An 80 kg hydraulic breaker is hoisted when it is changed on its carrier. This part gives the crane something to hold.

Datum: the centre of a 30 mm round spacer tube that runs across the breaker between its two side plates, 120 mm apart. "Back" means away from the chisel's point, "up" toward the chisel's axis.
- The part is carried by the spacer alone, at mid-length.
- It takes a shackle with a 22 mm pin.
- The breaker's body lies 23 mm above the datum and reaches 81 mm back; studs and nuts on its end reach 109 mm back. The shackle must swing behind them.
- Load: the breaker's weight, doubled for a jerk on the chain, mainly pulling back.
- It stays on during work, in dust and heavy vibration.
- 60 a year.

The load is small: 80 kg doubled is 1.6 kN. Shackle and weld set the sizes, not strength. The lug is 12 mm S355 plate, laser-cut.

The eye's centre stands 113 mm behind the spacer and 13 mm below it, past the nuts' ends. Its hole is 24 mm, for easy entry of the 22 mm pin. The rim round it has a 26 mm radius, so 14 mm of steel remains, and the stress is 1,600 / (2 × 14 × 12) = 5 MPa.

At the other end the plate is 40 mm high and cut to a hollow of 15 mm radius, which cups the back of the tube. The hollow centres the lug on the tube and gives a curved weld on both faces, better under vibration than a straight edge touching a round tube along one line. The foot's top stays 3 mm under the breaker's body.

The part in CadQuery (millimetres):

```python
"""Lifting lug. Cups the back of the spacer tube.

The tube's centre, the brief's datum, lies at x = -69, y = 237, z = 0. X points toward the chisel's point, Y up.
"""

import math
import cadquery as cq


def sin(angle):
    return math.sin(math.radians(angle))


def cos(angle):
    return math.cos(math.radians(angle))


def polar(start, length, angle):
    return start[0] + length * cos(angle), start[1] + length * sin(angle)


def heading(a, b):
    return math.degrees(math.atan2(b[1] - a[1], b[0] - a[0]))


BREAKER_T = 12
CROSS_BOLTS, SPACER_TUBE = [(-69, 237), (99, 129)], (30, 6)
LIFTING_LUG, LIFTING_HOLE = (-182, 224, 26), 24


def tangent_point(circle, point, side):
    """Where a line from the point touches the circle; side is 1 for above, -1 for below."""
    spread = math.degrees(math.acos(circle[2] / math.dist(circle[:2], point)))
    return polar(circle, circle[2], heading(circle, point) + side * spread)


(x, y), r = CROSS_BOLTS[0], SPACER_TUBE[0] / 2
bottom, top = (x - r / 2, y - r - 5), (x - r / 2, y + r + 5)

result = (
    cq.Workplane("XY")
    .moveTo(*bottom)
    .lineTo(*top)
    .lineTo(*tangent_point(LIFTING_LUG, top, 1))
    .threePointArc(polar(LIFTING_LUG, LIFTING_LUG[2], 180), tangent_point(LIFTING_LUG, bottom, -1))
    .close()
    .extrude(BREAKER_T / 2, both=True)
    .moveTo(x, y)
    .circle(r)
    .extrude(BREAKER_T, both=True, combine="cut")
    .moveTo(*LIFTING_LUG[:2])
    .circle(LIFTING_HOLE / 2)
    .extrude(BREAKER_T, both=True, combine="cut")
)
```
